A delivery robot's drive wheel sits on a swinging arm, pressed down by a coil spring. This upright guides the spring and holds its adjustable seat. Heights are from the base plate's top, on the upright's axis.

- Base plate: 3 mm steel with a 6.6 mm hole, reachable from below.
- Upper plate: 4 mm thick, underside at 171, with an 11 mm hole. It must be held from both sides.
- The arm passes between 10 and 40 through a slot 11.5 x 16 mm. It moves 8 mm each way, tilts 3.5 degrees and must not touch.
- The spring seat has an M10 x 1.5 thread, engaged from 91 to 106, with a 5 mm lock nut above. It may be set 5 mm lower.
- Axial load: up to 410 N, when the arm hits its upper stop.
- Water splashes up from the floor.
- 200 a year.

The seat's thread fixes the diameter: a 10 mm bar, which leaves 0.75 mm each side in the arm's slot. I turn it from 303 stainless, which cuts cleanly and needs no plating in the wet.

The foot stands on the base plate and is tapped M6, 16 mm deep, for a screw from below. Around that thread 50 mm² of steel remain, so 410 N gives 8 MPa.

The top reaches 183: past the upper plate at 175, a 5 mm nut and 3 mm to spare. Seat, lock nut and both plate nuts all come on from above, so one M10 thread runs from the top down to 83. That lets the seat go 8 mm lower. Below 83 the bar stays smooth where the arm passes. A small centre hole in the top supports the slender bar while its 100 mm of thread is cut.

The part in CadQuery (millimetres):

```python
"""Guide rod, drawn with its foot on the base plate's top at z = 0; PLATE_Z and ROD_TOP are heights above the floor.
Carries the spring seat, and with it the arm's upper stop; it passes the arm with room all round."""

import math
import cadquery as cq

PLATE_Z = 42
PLATE_T = 3
PLATE_TOP = PLATE_Z + PLATE_T
ROD_D = 10
ROD_TOP = 228
ROD_TAP = 16
ROD_CENTRE = 3
PITCH = {3: 0.5, 4: 0.7, 5: 0.8, 6: 1, 8: 1.25, 10: 1.5}


def tapped_end(size, thread):
    """Half section (radius, depth) of a blind tapped hole, from the drill's point to the mouth."""
    core, drilled = (size - PITCH[size]) / 2, thread + 4
    return [(0, drilled + core * math.tan(math.radians(20))), (core, drilled), (core, thread), (size / 2, thread), (size / 2, 0)]


r, top = ROD_D / 2, ROD_TOP - PLATE_TOP
rod = (
    cq.Workplane("XZ")
    .polyline([*tapped_end(6, ROD_TAP), (r - 0.5, 0), (r, 0.5), (r, top - 1), (r - 1, top),
               (ROD_CENTRE / 2, top), (0, top - ROD_CENTRE / 2 / math.tan(math.radians(30)))])      # a centre hole in the top
    .close()
    .revolve(360, (0, 0, 0), (0, 1, 0))
)

result = rod
```
